On a press brake box punch the free end of a swinging blade comes to rest under this upright, which passes up to 34 kN from it to the ram. Taking the foot's centre as z = 0, the ram seats at z = 171.95 beside a 20 x 40 mm tang with 90° grooves, 8 mm wide, 24 mm above the seat in both faces, and two 5 mm pins, 40 mm apart, sit 10 mm deep in its front face 14 mm above the seat. The blade's hardened top, 8 mm wide, passes 0.05 mm below the foot and under load tilts 0.0065 rad, higher toward the window; an M10 x 19 ball plunger points down at the foot's centre, and a stop plate sits on the 28 mm thick tool's rear face on two M6 screws, 40 mm apart at z = 12, reaching 12 mm in (100 uprights a year).

A flat foot would meet the tilted blade on one edge. The foot therefore rises 0.1 mm over the 20 mm nearest the window, close to the blade's own slope, and 34 kN spreads over about 8 x 20 mm, some 210 N/mm² mean. That calls for a hardened, ground face on a tempered core, which C45 gives.

The body is a milled bar, 70 x 28 mm, solid up to the shoulders apart from its tapped holes. The plunger's hole is opened to 11 mm for the first 3 mm, so the M10 thread starts below the hard skin. It lies 35 mm from the window side, clear of the loaded strip.

The rear face is ground, because the stop plate takes the blade's alignment from it. Its M6 threads are 14 mm deep. Undercuts at the tang's root let the wheel reach the full shoulder.

CAD program (FreeCAD, mm):

```python
"""Support upright."""

import FreeCAD as App
import Part
from FreeCAD import Vector

HEIGHT = 220  # shoulder to tip
WIDTH = 70  # along the blade
THICK = 28
EDGE = 0.5
PITCH = {6: 1, 8: 1.25, 10: 1.5}  # ISO metric coarse threads
CLEARANCE = {6: 6.6, 10: 11, 12: 13}  # clearance holes
SKIN = 3  # the foot's hardening goes no deeper; the plunger's thread begins under it
BLADE_H = 48
TANG_T, TANG_H, TANG_EDGE = 20, 40, 1
GROOVE_Z, GROOVE_W, GROOVE_R = 24, 8, 1.5
UNDERCUT, UNDERCUT_R = 0.5, 1  # at the root, for the grinding wheel and the clamp's edge
PIN_D = 5
PIN_Z = 14
PIN_SPACING = 40
PIN_IN = 10
FOOT_GAP = 0.05  # the unloaded blade swings clear under the foot
EASE_L, EASE_H = 20, 0.1  # the foot rises toward the window, so that the bowed blade lies flat on it
PLATE_T = 8
SCREW_D = 6
SCREW_L = 20
SCREW_Z = 12
SCREW_SPACING = 40
PLUNGER_D = 10
PLUNGER_L = 19
FOOT_Z = BLADE_H + FOOT_GAP
SUPPORT_H = HEIGHT - FOOT_Z
PLATE_THREAD = SCREW_L - PLATE_T + 2
PLUNGER_THREAD = PLUNGER_L + 3


def tapped_hole(d, depth, start, direction):
    thread = Part.makeCylinder(d / 2, depth, start, direction)
    drill = Part.makeCylinder(round(d - PITCH[d], 1) / 2, depth + 3 * PITCH[d], start, direction)
    return thread.fuse(drill)


def square_bar(r, y, z):
    """A square bar along X, standing on its corner."""
    x = -WIDTH / 2
    corners = [Vector(x, y + r, z), Vector(x, y, z + r), Vector(x, y - r, z), Vector(x, y, z - r)]
    face = Part.Face(Part.makePolygon(corners + corners[:1]))
    return face.extrude(Vector(WIDTH, 0, 0))


def upright(shoulder):
    """A bar with the tang, standing on its foot."""
    bar = Part.makeBox(WIDTH, THICK, shoulder, Vector(-WIDTH / 2, -THICK / 2, 0))
    # all edges but the two across the ends of the shoulder
    bar = bar.makeChamfer(EDGE, [e for e in bar.Edges
                                 if e.CenterOfMass.z < shoulder - 1 or abs(e.CenterOfMass.x) < 1])
    tang = Part.makeBox(WIDTH, TANG_T, TANG_H, Vector(-WIDTH / 2, -TANG_T / 2, shoulder))
    tang = tang.makeChamfer(EDGE, [e for e in tang.Edges if e.CenterOfMass.z > shoulder + 1])
    bar = bar.fuse(tang).removeSplitter()

    groove = square_bar(GROOVE_W / 2, TANG_T / 2, shoulder + GROOVE_Z)
    groove = groove.makeFillet(GROOVE_R, [min(groove.Edges, key=lambda e: e.CenterOfMass.y)])
    bevel = square_bar(TANG_EDGE, TANG_T / 2, shoulder + TANG_H)
    undercut = Part.makeCylinder(
        UNDERCUT_R, WIDTH,
        Vector(-WIDTH / 2, TANG_T / 2 + UNDERCUT_R - UNDERCUT, shoulder + UNDERCUT_R - UNDERCUT),
        Vector(1, 0, 0))
    cuts = [groove, bevel, undercut]
    cuts += [c.mirror(Vector(0, 0, 0), Vector(0, 1, 0)) for c in cuts]
    bar = bar.cut(cuts)

    pins = [Part.makeCylinder(PIN_D / 2, PIN_IN + 1, Vector(x, -TANG_T / 2, shoulder + PIN_Z), Vector(0, 1, 0))
            for x in (-PIN_SPACING / 2, PIN_SPACING / 2)]
    return bar.cut(pins)


bar = upright(SUPPORT_H)

ease = Part.Face(Part.makePolygon([
    Vector(-WIDTH / 2, -THICK / 2, 0),
    Vector(EASE_L - WIDTH / 2, -THICK / 2, 0),
    Vector(-WIDTH / 2, -THICK / 2, EASE_H),
    Vector(-WIDTH / 2, -THICK / 2, 0),
])).extrude(Vector(0, THICK, 0))
bar = bar.cut(ease)

bar = bar.cut(tapped_hole(PLUNGER_D, PLUNGER_THREAD, Vector(0, 0, 0), Vector(0, 0, 1)))
bar = bar.cut(Part.makeCylinder(CLEARANCE[PLUNGER_D] / 2, SKIN))

for x in (-SCREW_SPACING / 2, SCREW_SPACING / 2):
    bar = bar.cut(tapped_hole(SCREW_D, PLATE_THREAD, Vector(x, THICK / 2, SCREW_Z), Vector(0, -1, 0)))

result = bar
Part.show(result)
```
